Job: join a steel rotor shaft to the clockwise propeller of a toy drone.

Measure z upward from the top of the shaft's collar, which is 3.2 mm across. Above it the shaft is 1.96 mm in diameter and ends at z = 10, with a knurl on its last 6 mm. The propeller seats at z = 21.9. Its hub starts at z = 6.7 with a round bore of 4.4 mm, which tapers to 4.1 mm at the seat. The bore has two opposite flats, 1.77 mm from the axis at the seat and 10.6 mm long. A 1.7 × 5 screw holds the propeller from above, through 1.1 mm of its hub.

The body shell is lowered over your part through a 5 mm hole. Torque is 12 mN m at worst and lift 0.56 N, in damp and summer heat. Nothing but your part holds the propeller to the shaft. 200,000 a year.

Nothing else keeps the propeller from flying off, so the grip on the knurl comes first. The bore there is 1.88 mm on 1.96 mm, over the knurl's whole 6 mm. With a tolerance of ±0.035 mm the interference never falls below 0.045 mm. PA6 stretches over the knurl without splitting. I expect at least 16 N of hold when damp and warm, against 0.56 N of lift; a pull test must confirm it. Torque asks more of the same grip: 16 N at the shaft's radius of 0.98 mm carries 15.7 mN m, only 1.3 times the worst torque of 12 mN m, so a twist test, damp and warm, must confirm that too.

Below the knurl the bore is 1.94 mm with a chamfer, and guides the shaft straight. The bore ends 0.6 mm above the shaft, so the sleeve comes to rest on the collar and sets the propeller's height.

The lower stem is 3.6 mm across. From z = 6.7 it steps out to 4.3 mm, which still passes the 5 mm hole, and tapers 0.6 degrees to the top. Two flats, 11 mm long, drive the hub. A 1.4 mm pilot in the upper end takes the screw's thread.

The part in CadQuery (millimetres):

```python
"""Shaft sleeve. It is built with z = 0 at the propeller's seat, 21.9 mm above the top of the shaft's collar."""

import math
import cadquery as cq

DRAFT = 0.6  # degrees, on the outside, the flats and the pilot; the shaft's bore is straight
PILOT = 1.4
GEAR_Z = 73.8
SHAFT_D = 1.96
SHAFT_L = 30
COLLAR = (3.2, 0.6)
KNURL_L = 6
COLLAR_Z = 93.2
SLEEVE_Z, SLEEVE_FLOOR = COLLAR_Z + COLLAR[1], GEAR_Z + SHAFT_L + 0.6  # the sleeve is pressed home on the collar
TIGHT = 0.08
STEM_D, SLEEVE_D, SLEEVE_FLAT, FLAT_L = 3.6, 4.3, 1.72, 11
CW_FLATS = 2
PROP_Z = 115.7
HUB_BOTTOM = -15.2
CHAMFER = 0.3


def lean(length, degrees=DRAFT):
    return abs(length) * math.tan(math.radians(degrees))


def slab(x0, x1, y0, y1, z0, z1, draft=DRAFT):
    """A block of that plan at z0, which narrows toward z1; a negative draft widens it."""
    inset = 2 * lean(z1 - z0, draft)
    return (
        cq.Workplane("XY", origin=((x0 + x1) / 2, (y0 + y1) / 2, z0))
        .rect(x1 - x0, y1 - y0)
        .workplane(offset=z1 - z0)
        .rect(x1 - x0 - inset, y1 - y0 - inset)
        .loft(ruled=True)
    )


flats = CW_FLATS

foot, floor = SLEEVE_Z - PROP_Z, SLEEVE_FLOOR - PROP_Z
knurl = floor - KNURL_L - 1
bore_r, tight_r = (SHAFT_D - 0.02) / 2, (SHAFT_D - TIGHT) / 2

# half section: down the outside, then up the bore and the pilot
sleeve = (
    cq.Workplane("XZ")
    .polyline([
        (PILOT / 2, 0),
        (SLEEVE_D / 2 - lean(HUB_BOTTOM), 0),
        (SLEEVE_D / 2, HUB_BOTTOM),
        (STEM_D / 2, HUB_BOTTOM),
        (STEM_D / 2 - lean(foot - HUB_BOTTOM), foot),
        (bore_r + CHAMFER, foot),
        (bore_r, foot + CHAMFER),
        (bore_r, knurl),
        (tight_r, knurl),
        (tight_r, floor),
        (PILOT / 2 - lean(floor), floor),
    ])
    .close()
    .revolve(360, (0, 0), (0, 1))
)

# the flats that drive it
flat = slab(SLEEVE_FLAT, 4, -3, 3, 0, -FLAT_L)
for i in range(flats):
    sleeve = sleeve.cut(flat.rotate((0, 0, 0), (0, 0, 1), i * 360 / flats))

result = sleeve
```
